An optical encoder reads a glass disc at the tail of a motor shaft. Wanted is the piece that joins disc and shaft and also holds a ring magnet for counting turns. The shaft's end face is the datum; distances run rearward.

- Shaft tail: 7.98 across, from -4.5 to 0, with a shoulder 12 across at -4.5 and an M3 thread in its end.
- Socket-head screw M3 x 8, stainless steel, head 5.5 across and 3 high.
- Glass disc: 34 outside, 14 bore, 1 thick, front face at 2.7, bonded. Its track lies at radius 14.5 and must run true.
- Ring magnet: 12 x 6 x 2, front face at 2.7, bonded; its field must not be drawn off.
- Round the tail, up to -3, lies a fixed base with a hole 20.6 across. A circuit board stands at 6.3.
- Speed up to 6,000 rpm; 100,000 a year.

Run-out of the disc is what matters, so shaft bore, disc seat and centring spigot are turned in one chucking. Aluminium 6061 cuts cleanly and leaves the magnet's field alone.

The bore is 8.0, 0.02 over the tail, and 4 mm deep. Its floor rests on the shaft's end face, so the hub stops 0.5 short of the shoulder and the disc's height depends on one face only. The floor is 1.5 thick and takes the screw; a 6 mm hole behind it gives room for the head, which ends inside the magnet's bore.

The disc sits on a flange 19 across and 1.5 thick, behind the fixed base; the 12 mm body ahead of it turns freely in the 20.6 hole. A 13.95 spigot centres the glass and leaves a little play for adjusting it while the bond is wet. Inside that spigot a pocket 12.15 across and 1 deep holds the magnet, whose other half stands out toward the board.

The part in FreeCAD (millimetres):

```python
"""Disc hub. z runs rearward from its front end, which lies 4 ahead of the shaft's end face.

BODY_END, TAIL_END and the names that end in _AT count from the motor's mounting face, 117.5 ahead of the shaft's end face.
"""

import FreeCAD as App
import Part
from FreeCAD import Vector

LEAD_IN = 0.4
CLEAR = {2: 2.4, 2.5: 2.9, 3: 3.4}  # clearance holes
BODY_END = 112.5
TAIL_D = 8
TAIL_AT = 113
TAIL_END = 117.5
CODE_ID = 14
CODE_T = 1
CODE_H = 7.7
DISC_HUB_AT, DISC_HUB_D, DISC_HUB_FLANGE, DISC_HUB_WEB = TAIL_AT + 0.5, 12, (19, 1.5), 1.5
TURN_MAGNET = (12, 6, 2)
CODE_AT = BODY_END + CODE_H
DISC_HUB_L = CODE_AT + CODE_T - DISC_HUB_AT
DISC_HUB_FLOOR = TAIL_END - DISC_HUB_AT
DISC_SEAT, MAGNET_SEAT = CODE_AT - DISC_HUB_AT, DISC_HUB_L - TURN_MAGNET[2] / 2
MAGNET_POCKET, HEAD_ROOM = TURN_MAGNET[0] + 0.15, 6
DISC_HUB_OUTSIDE = [(DISC_HUB_D, 0), (DISC_HUB_D, DISC_SEAT - DISC_HUB_FLANGE[1]), (DISC_HUB_FLANGE[0], DISC_SEAT - DISC_HUB_FLANGE[1]),
                    (DISC_HUB_FLANGE[0], DISC_SEAT), (CODE_ID - 0.05, DISC_SEAT), (CODE_ID - 0.05, DISC_HUB_L)]
DISC_HUB_INSIDE = [(TAIL_D + 2 * LEAD_IN, 0), (TAIL_D, LEAD_IN), (TAIL_D, DISC_HUB_FLOOR), (CLEAR[3], DISC_HUB_FLOOR),
                   (CLEAR[3], DISC_HUB_FLOOR + DISC_HUB_WEB), (HEAD_ROOM, DISC_HUB_FLOOR + DISC_HUB_WEB), (HEAD_ROOM, MAGNET_SEAT),
                   (MAGNET_POCKET, MAGNET_SEAT), (MAGNET_POCKET, DISC_HUB_L)]
outline = [*DISC_HUB_OUTSIDE, *DISC_HUB_INSIDE[::-1]]

points = [Vector(d / 2, 0, z) for d, z in outline]
profile = Part.Face(Part.makePolygon(points + points[:1]))
solid = profile.revolve(Vector(0, 0, 0), Vector(0, 0, 1), 360)

result = solid
Part.show(result)
```
